A palletizing gantry stands on six legs, and this is the upright of one leg; 240 are needed a year. It rises from a 290 mm square foot plate, whose top is 15 mm above the floor, to a 180 × 200 mm cap plate, whose underside is 1,465 mm above the floor. At the foot, a gusset stands in the middle of each of its four sides, 10 mm thick, reaching 65 mm out along the foot plate and 100 mm up the tube. Four of the six also carry a 120 mm wide, 160 mm high joint pad on one side, centred 1,143 mm above the floor. The leg bears up to 10 kN downward. In an emergency stop, 1.03 kN pushes its top sideways in any direction, and the top should then move less than 0.6 mm. The hall is dry, and the foot is anchored.

Stiffness decides the section, since the stresses are low. I take square steel tube: it is equally stiff along both axes and gives the pad a flat side. A 140 mm tube with an 8 mm wall, fixed at the foot, moves 1,030 × 1,450³ / (3 × 210,000 × 11.8 million) = 0.42 mm. A 120 mm tube with the same wall would move 0.70 mm and miss the limit. Bending stress at the foot is about 9 MPa.

The two plates fix the length at 1,450 mm. The tube is sawn square at both ends and has no holes, so all six are alike. The outside corners have a 12 mm radius, which leaves 116 mm of flat; the joint pad passes it by 2 mm on each side. Foot, gussets, cap and pad are welded on, and the leg is painted.

The model, in FreeCAD:

```python
"""Column tube, drawn lying along x with its middle on the origin. It stands with +x up: the end at x = -725 goes on the foot plate, 15 above the floor."""

import FreeCAD as App
import Part
from FreeCAD import Vector

POST, WALL, TUBE_R, COLUMN_LENGTH = 140, 8, 12, 1450  # POST: the outside width of the square tube


def rounded_bar(width, r, length):
    """Square bar along x with its middle on the origin and its long edges rounded."""
    bar = Part.makeBox(length, width, width, Vector(-length / 2, -width / 2, -width / 2))
    long_edges = [e for e in bar.Edges if e.BoundBox.XLength > length / 2]
    return bar.makeFillet(r, long_edges)


outside = rounded_bar(POST, TUBE_R, COLUMN_LENGTH)
inside = rounded_bar(POST - 2 * WALL, TUBE_R - WALL, COLUMN_LENGTH)

result = outside.cut(inside)
Part.show(result)
```
